- Sits at each end of a motor's rotor, stops the magnets endways and gives metal to remove for balancing
- Shaft seat: knurled, 9.02 across; the front ring stops against a collar 12.5 across, which is placed to suit its length
- Magnets: ten round the core, alternating poles, from 16.6 to 20.6 across, their ends glued to the ring
- A glass tape runs over magnets and rings, with a bore of 20.6
- Turns at up to 6,000 rpm, at about 100 °C
- 100,000 a year, two per rotor

The ring touches the ends of ten magnets of alternating polarity. In steel it would short their flux from pole to pole, so it is brass, which is also heavy enough to balance with: a 2 mm drill going 1.5 mm deep takes away 40 mg.

Its outside is 20.6 mm, flush with the magnets, so the tape lies straight across both. A length of 2.5 mm gives a ring of about 5.7 g, with room for several cuts.

The bore is 9.00 mm, a press fit on the knurl, with a 0.3 mm chamfer on the end that goes on first. All of it is turned, bored and parted from bar in one chucking, so bore and rim run true.

The model, in CadQuery:

```python
"""Balance ring."""

import cadquery as cq

LEAD_IN = 0.3
CORE_SEAT_D = 9
CORE_D = 16.6
MAGNET_T = 2
BALANCE_T = 2.5
ROTOR_D = CORE_D + 2 * MAGNET_T

result = (
    cq.Workplane("XY")
    .circle(ROTOR_D / 2)
    .circle(CORE_SEAT_D / 2)
    .extrude(BALANCE_T)
    .faces(">Z")
    .edges("%CIRCLE")
    .edges(cq.selectors.RadiusNthSelector(0))
    .chamfer(LEAD_IN)
)
```
